- Four of these carry each removable shelf in a freezer chamber at down to −86 °C.
- The clip hangs on an upright rail of 1.2 mm sheet with slots 24 mm wide and 2.5 mm high, 23.5 mm apart. Behind the sheet 10 mm is free.
- Measured from the rail's face: the shelf's edge is 2.8 mm out, and its flat underside lies on the clip.
- The rear clips also locate the shelf. A 4 mm pin, 14 mm out, hangs 6.8 mm below the underside and must stop the shelf from sliding forward with a rack.
- Tops of the racks below pass at least 47 mm under the shelf.
- Load: 50 kg on four clips, about 123 N each.
- Fitted and removed by hand, without tools; wiped with water and 70% ethanol.
- Yearly need: 18,000.

At 18,000 a year, a small bracket with three bends pays for its own tools, so it is blanked from 1.2 mm stainless 304 strip and formed on a multi-slide.

The strip folds into a triangle: a flat top for the shelf, and a strut back to the slot below. The load then mostly pulls and pushes along the metal. Even with 123 N placed 30 mm out, beyond the clip's tip, the hook holds only 123 × 30/23.5 ≈ 157 N.

The hook rises behind the sheet and overlaps it by 5.5 mm above the slot. It is turned in by hand, and the shelf's weight keeps it there. The tongue is 23.6 mm wide for the 24 mm slot. The strut is 30 mm wide, so a 3.2 mm shoulder at each side bears on the rail's face and stops the foot from sliding through.

A 7 mm eye gives the 4 mm pin 1.5 mm of play all round. Every clip has it, so front and rear clips are one piece.

CAD program (build123d, mm):

```python
"""Shelf clip. Hooked up behind one slot; its strut stands in the slot below."""

from build123d import *

THIN = 1.2  # shelves, rails and clips
SLOT_PITCH = 23.5
CLIP_W, CLIP_TONGUE, CLIP_REACH = 30, 23.6, 28
CLIP_EYE = (7, 14)
Y = Vector(0, 1, 0)
Z = Vector(0, 0, 1)
BOTH = (-1, 1)
CUT = Mode.SUBTRACT


def block(x0, x1, y0, y1, z0, z1, mode=Mode.ADD):
    with Locations(((x0 + x1) / 2, (y0 + y1) / 2, (z0 + z1) / 2)):
        Box(abs(x1 - x0), abs(y1 - y0), abs(z1 - z0), mode=mode)


def rod(d, z0, z1, places=((0, 0),), mode=Mode.ADD):
    with Locations(*places), Locations((0, 0, (z0 + z1) / 2)):
        Cylinder(d / 2, abs(z1 - z0), mode=mode)


def pierce(d, places, reach=4):
    rod(d, -reach, reach, places, CUT)


def bent(points, t, y0, y1, r=None):
    """Sheet bent to a section in x, z: the points follow one face, the metal lies to their left."""
    p = [Vector(*q) for q in points]
    n = [Z.cross(b - a).normalized() for a, b in zip(p, p[1:])]
    q = [c + (a + b) * (t / (1 + a.dot(b))) for c, a, b in zip(p, n[:1] + n, n + n[-1:])]
    with BuildPart() as sheet:
        with BuildSketch(Plane.XZ.offset(-y0)) as section:
            Polygon(*p, *q[::-1], align=None)
            for k in range(1, len(p) - 1):
                outside, inside = (p[k], q[k]) if n[k - 1].cross(n[k]).Z > 0 else (q[k], p[k])
                fillet(section.vertices().sort_by_distance(inside)[0], r or t)
                fillet(section.vertices().sort_by_distance(outside)[0], (r or t) + t)
        extrude(amount=y1 - y0, dir=Y)
    return sheet.part


with BuildPart() as clip:
    add(bent([(-2, -SLOT_PITCH), (3, -SLOT_PITCH), (CLIP_REACH + 3, THIN), (-THIN, THIN), (-THIN, 8)], THIN, -CLIP_W / 2, CLIP_W / 2))
    for s in BOTH:  # shoulders bear on the rail's face
        block(-3, 0, s * CLIP_TONGUE / 2, s * CLIP_W, -SLOT_PITCH, -THIN, CUT)
        block(-3, 2, s * CLIP_TONGUE / 2, s * CLIP_W, -THIN, 8, CUT)
    pierce(CLIP_EYE[0], [(CLIP_EYE[1], 0)], 2)

result = clip.part
```
